- Turns a spring's push into closing torque inside the lower hinge of a refrigerator door. It turns with the door and slides up and down in it.
- Heights are from the lower bracket's top, door shut.
- Cross pin: hardened, 6 mm thick, 24 mm long, axis at 38 mm, from front to back through a fixed 14 mm post.
- Door tube: 26 mm square inside, corner radius 2 mm. A bush fills it up to 22 mm.
- The spring presses down through a 24 mm washer at 84.5 mm, with 610 N and 20.4 N more for each millimetre of lift.
- Wanted: about 4.7 N m when shut, before friction, and 3 N m on a door that swings shut (4 N at its grip); closing from 75 degrees or more; rest at 100; a soft check from 115 to the stop at 130.
- The door can be rehung on the other side on site, with no spare parts.
- Life: 219,000 openings, greased. Yearly need: 1,500.

Two helical ramps, one for each end of the pin, have a lead of 48 mm: 610 x 48 / 2π = 4,660 N mm when shut, before friction. With a friction of 0.1 in the grease, they give a closing door 610 x 9.6 x tan(38.4° - 5.7°) = 3,760 N mm; washer and waist take some 800 of it, which leaves about 3 N m. The ramps lift the cam 12.5 mm in 94 degrees. Flat lands then hold the door up to 115 degrees, and a last 2 mm of ramp checks it before the stop. The closing ramps run on past the shut position, so the spring still pulls the door home.

- **Process:** the ramps would take long to mill. I cast the cam by the lost-wax process. The ramps lie in round 24 mm noses and run out at their sides and ends, which leaves no undercut.
- **Hardness:** each ramp touches the pin along 4.75 mm. At 906 N, on a slope of about 38 degrees, that is 906 / (2 x 4.75 x cos 38°) = 121 N/mm, or 0.418 x √(121 x 206,000 / 3) = 1,200 MPa. So it is 42CrMo4 hardened to 50 HRC, then phosphated. This contact needs ramps with a curved section, so all of them are drawn as the surface that the 6 mm pin sweeps. With a section straight from bore to rim, the pin would bear at the bore's edge, with up to 0.16 mm of air at mid-width, and the stress there would be far above 1,200 MPa.
- **Waist:** 25.4 mm square and 16 mm long. It slides in the tube and passes the torque to the door.
- **Either hand:** the other end carries mirrored ramps. The cam is turned over.

The model, in CadQuery:

```python
"""Closer cam. Its square waist slides in the tube. Each end has closing ramps, lands that hold the door open, and short ramps
that cushion it before the stop, all greased. It is turned over for a door hung on the left.
z = 0 is the cam's lower end, 26.5 mm above the lower bracket's top with the door shut; y runs from front to back"""

from math import hypot, pi
import cadquery as cq

DOOR_HOLD = 115
PIVOT_D = 14
TUBE = 30
TUBE_WALL = 2
TUBE_IN = TUBE - 2 * TUBE_WALL
CROSS_D = 6
CAM_D, CAM_H, CAM_NOSE, CAM_LEAD, CAM_LIFT, CUSHION = 24, 58, 21, 48, 12.5, 2


def cam_ramp(first, last, crest):
    """The room for the cross pin between two angles of the door, under a helix that runs out at the angle crest."""
    inner, outer = PIVOT_D / 2 - 0.5, CAM_D / 2 + 0.5
    start = CAM_LEAD * (crest - last) / 360 - CROSS_D / 2
    rise = CAM_LEAD / (2 * pi)  # in one radian
    edge = []  # section of the surface that the pin sweeps, from rim to bore
    for k in range(5):
        along = outer - (outer - inner) * k / 4  # on the pin's axis; the pin touches beside and above it
        beside, up = [CROSS_D / 2 * leg / hypot(rise, along) for leg in (rise, along)]
        turn = cq.Vector(along, beside, 0).getAngle(cq.Vector(1, 0, 0))  # radians
        edge.append((hypot(along, beside), start + up + rise * turn))
    helix = cq.Wire.makeHelix(CAM_LEAD, CAM_LEAD * (last - first) / 360, inner)
    return (
        cq.Workplane("XZ")
        .polyline([(inner, -CAM_H / 2), (outer, -CAM_H / 2), edge[0]])
        .spline(edge[1:], includeCurrent=True)
        .close()
        .sweep(helix, isFrenet=True)
        .rotate((0, 0, 0), (0, 0, 1), 90 - last)
    )


closing = cam_ramp(-32, 110, 360 * (CAM_LIFT + CUSHION) / CAM_LEAD)
above = cq.Workplane("XY", origin=(0, 0, CUSHION)).rect(2 * CAM_D, 2 * CAM_D).extrude(CAM_H)
holding = cam_ramp(90, 145, DOOR_HOLD + 360 * CUSHION / CAM_LEAD).cut(above)

waist = (
    cq.Workplane("XY", origin=(0, 0, CAM_NOSE))
    .rect(TUBE_IN - 0.6, TUBE_IN - 0.6)
    .extrude(CAM_H / 2 - CAM_NOSE)
    .edges("|Z")
    .fillet(3)
)
part = (
    cq.Workplane("XY")
    .circle(CAM_D / 2)
    .extrude(CAM_NOSE)
    .union(waist)
    .cut(cq.Workplane("XY").circle(PIVOT_D / 2 + 0.25).extrude(CAM_H))
)
for room in (closing, holding):
    for angle in (0, 180):
        part = part.cut(room.rotate((0, 0, 0), (0, 0, 1), angle))

result = part.mirror("XY", (0, 0, CAM_H / 2), union=True)
```
